The wrist of our exoskeleton turns in a block with a grease well, a 9 mm hole in the middle of its front face. We need a lid for that hole which keeps grease in and dust out, and which a fitter can take off to regrease.

The face is 34 mm wide and 40 mm long. Its two long edges are rounded at 2 mm, so only the middle 30 mm of the width is flat. Four M3 threads surround the hole, on a pattern of 20 mm across by 26 mm along, centred on it.

The grease isn't under pressure and the lid carries no load, but the wearer's sleeve and the crates brush against it. 40 a year.

Nothing here loads the lid, so it only has to lie flat and stay smooth. I cut it by laser from 1.5 mm 5052-H32 sheet, thin enough to add little to the wrist and stiff enough to stay flat between its four screws.

It measures 30 × 38 mm. The width uses all of the flat and stops where the block's edges begin to round. The length stays 1 mm inside each end of the face, so no edge overhangs to catch a sleeve. The corners are rounded at 3 mm for the same reason.

Four 3.4 mm holes take M3 screws on the 20 × 26 mm pattern. That leaves 5 mm from hole centre to the long edges and 6 mm to the ends. The middle is plain and closes the 9 mm well with a wide margin all round. After cutting, the lid is tumbled to take off burrs and anodised. There is no gasket, since the grease isn't under pressure.

The model, in CadQuery:

```python
"""Wrist cover."""

import cadquery as cq

CLEAR = {3: 3.4, 4: 4.5, 5: 5.5, 6: 6.6}
WRIST_BLOCK = (34, 58, 40)
WRIST_COVER_T = 1.5
WRIST_COVER_HOLES = (20, 26)

size = (WRIST_BLOCK[0] - 4, WRIST_BLOCK[2] - 2)
corner = 3
thickness = WRIST_COVER_T
hole_d = CLEAR[3]

result = (
    cq.Workplane("XY")
    .rect(*size)
    .extrude(thickness)
    .edges("|Z")
    .fillet(corner)
    .faces(">Z")
    .workplane()
    .rarray(*WRIST_COVER_HOLES, 2, 2)
    .hole(hole_d)
)
```
